In a scissor lift, a horizontal ball screw pulls with up to 32 kN, and its bracket stands on two of these cross members. They are welded between two parallel lift beams, 76.2 mm square tubes with centres 500 mm apart, so the clear gap is 423.8 mm. The bracket's base plate is 254 mm wide along the members and loads them 112 mm either side of their middle. Its underside is level with the tops of the lift beams. The two members' centre lines are 213.8 mm apart, and the screw's axis runs 125 mm above their tops, square to them. The bracket should tilt by less than 1 mrad, or the nut binds. The lift stands in a closed cabinet with some damp air. Yearly need: 20.

Stiffness decides this part. The screw acts 163 mm above the centre of a 76.2 mm deep member, so one is pushed down and the other pulled up with 32 × 163 / 213.8 = 24 kN.

I take square tube, 76.2 × 76.2 × 6.35 mm in S235, sawn to 423.8 mm. It matches the lift beams' depth, so its top is level with theirs, where the base plate has to sit. With the load arriving 112 mm either side of the middle, each tube gives 0.08 mm there even if its ends could hinge: 0.062 mm in bending and, as it is so short, 0.018 mm in shear. That alone tilts the bracket by 0.75 mrad. A 3.2 mm wall would give about 1.3 mrad, over the limit before the welds and the plate add theirs. Stress stays under 60 MPa, so a stronger steel gains nothing.

A 4.5 mm hole in the underside vents the tube once both ends are welded shut.

The part in FreeCAD (millimetres):

```python
"""Drive beam."""

import FreeCAD as App
import Part
from FreeCAD import Vector

T64 = 6.35
VENT = 4.5  # vent of a welded tube
BEAM = (76.2, 76.2, T64)  # width, height, wall
OUTER_Y = 250
X, Z = Vector(1, 0, 0), Vector(0, 0, 1)


def bar(length, w, h, radius):
    """Rectangular bar along x, centred on the origin, its long edges rounded."""
    box = Part.makeBox(length, w, h, Vector(-length / 2, -w / 2, -h / 2))
    return box.makeFillet(radius, [e for e in box.Edges if e.BoundBox.XLength > length / 2])


def tube(stock, length):
    """Rectangular tube along x, vented below."""
    w, h, wall = stock
    outside = bar(length, w, h, 1.5 * wall)
    # the hollow runs out past both ends
    inside = bar(length + 2, w - 2 * wall, h - 2 * wall, 0.5 * wall)
    vent = Part.makeCylinder(VENT / 2, 2 * wall, X * (length / 2 - w - 40) - Z * (h / 2 + wall / 2), Z)
    return outside.cut(inside).cut(vent)


def make_drive_beam():
    return tube(BEAM, 2 * OUTER_Y - BEAM[0])


result = make_drive_beam()
Part.show(result)
```
